At the front of a tracked robot, a low shelf carries small sensor boards and holds the two side walls apart. Take x forward and z up from the rear screw at each wall.

- The walls' inner faces are 136 mm apart. Each has M3 clearance holes at x 0 and 29.5, both at z 0, and its top edge at z 7.
- A sloping front panel rises toward the shelf. Its top edge is at x 54.8, z 4.2, and the shelf should cover it. The panel is 2 mm thick, slopes at 45 degrees and has a tab along each wall, whose upper edge runs from x 56.6, z 2.4 back and down to x 47.4, z -6.8.
- When a track jams, the front axle twists each wall with up to 2.0 N m.
- Boards are fixed by M3 screws with nuts beneath.
- Screws are driven from outside the walls, with no access for a spanner inside.
- Dry rooms; pupils handle it. 3,000 are needed each year.

A shelf that also ties two walls needs a face for boards and an end against each wall. One folded sheet gives both: 2 mm 5052-H32, laser cut, with a tab folded down at each side to fit the 136 mm. The tabs are 57.5 mm long and 13 mm deep, so the two screws at each end sit well apart and resist the walls' twisting.

Nobody can hold a nut inside, so the tabs have 4.2 mm holes for M3 clinch nuts. They are finished in a jig after folding, which keeps both ends in line.

The top face lies 7.5 mm above the screws. It runs forward to x 57, over the front panel's edge, with 1.3 mm between them. Four slots, 3.2 mm wide, run across the shelf for boards, and three more lie along the front at x 50, where an M3 nut just clears the panel behind its edge. The part is tumbled and anodised.

CAD program (CadQuery, mm):

```python
"""Nose deck: the shelf. Its top face lies on z = 0; the brief's datum, the rear screws, is at x = 39.5, z = -7.5 here."""

import math
import cadquery as cq

SHEET = 2
BEND_R = 2  # inside
BEND_OUT = BEND_R + SHEET
FRAME_HALF = 70  # outer faces of the side plates
INNER_HALF = FRAME_HALF - SHEET
CLINCH_HOLE = 4.2
SLOT_W = 3.2  # the slots take M3 board screws
WEB_HALF = INNER_HALF - BEND_OUT
TAB_H = 13
TAB_SCREW_Z = 7.5  # below the web's face; the clinch nut lies flat beside the bend
TAB_CORNER = 2
NOSE_TAB, NOSE_SCREWS = (30.5, 88), (39.5, 69)
NOSE_FRONT, NOSE_FRONT_HALF = 96.5, 59
NOSE_SLOT_X, NOSE_SLOT_Y = (46.5, 79), (8.5, 56.5)
NOSE_LIP_SLOT_X = 89.5
NOSE_LIP_SLOTS = [(-60, -26.5), (-20, 20), (26.5, 60)]
SIDES = (-1, 1)  # right, left


def bend_section(plane):
    """A quarter ring about the origin, in +x, +y."""
    c = math.sqrt(0.5)
    return (
        plane.moveTo(BEND_R, 0)
        .lineTo(BEND_OUT, 0)
        .threePointArc((BEND_OUT * c, BEND_OUT * c), (0, BEND_OUT))
        .lineTo(0, BEND_R)
        .threePointArc((BEND_R * c, BEND_R * c), (BEND_R, 0))
        .close()
    )


def symmetric(half):
    """Corners of an outline that is mirrored about y = 0."""
    return half + [(x, -y) for x, y in reversed(half)]


def nose_deck_web():
    corners = symmetric([(NOSE_FRONT, NOSE_FRONT_HALF + 3), (NOSE_TAB[1] + 2, WEB_HALF), (NOSE_TAB[0], WEB_HALF)])
    web = cq.Workplane("XY").polyline(corners).close().extrude(-SHEET).edges("|Z").edges(">X").fillet(4)

    length = NOSE_SLOT_Y[1] - NOSE_SLOT_Y[0]
    middle = sum(NOSE_SLOT_Y) / 2
    web = web.cut(
        cq.Workplane("XY")
        .pushPoints([(x, s * middle) for x in NOSE_SLOT_X for s in SIDES])
        .slot2D(length, SLOT_W, 90)
        .extrude(-SHEET)
    )
    for y0, y1 in NOSE_LIP_SLOTS:
        web = web.cut(
            cq.Workplane("XY")
            .center(NOSE_LIP_SLOT_X, (y0 + y1) / 2)
            .slot2D(y1 - y0, SLOT_W, 90)
            .extrude(-SHEET)
        )
    return web


web = nose_deck_web()
span = NOSE_TAB
screws = NOSE_SCREWS

bend = bend_section(cq.Workplane("YZ", origin=(span[0], WEB_HALF, -BEND_OUT))).extrude(span[1] - span[0])
outside = (0, INNER_HALF, 0)
tab = (
    cq.Workplane("XZ", origin=outside)
    .moveTo(span[0], -TAB_H)
    .rect(span[1] - span[0], TAB_H - BEND_OUT, centered=False)
    .extrude(SHEET)
    .edges("|Y")
    .edges("<Z")
    .fillet(TAB_CORNER)
    .cut(
        cq.Workplane("XZ", origin=outside)
        .pushPoints([(x, -TAB_SCREW_Z) for x in screws])
        .circle(CLINCH_HOLE / 2)
        .extrude(SHEET)
    )
    .union(bend)
)

result = web.union(tab).union(tab.mirror("XZ"))
```
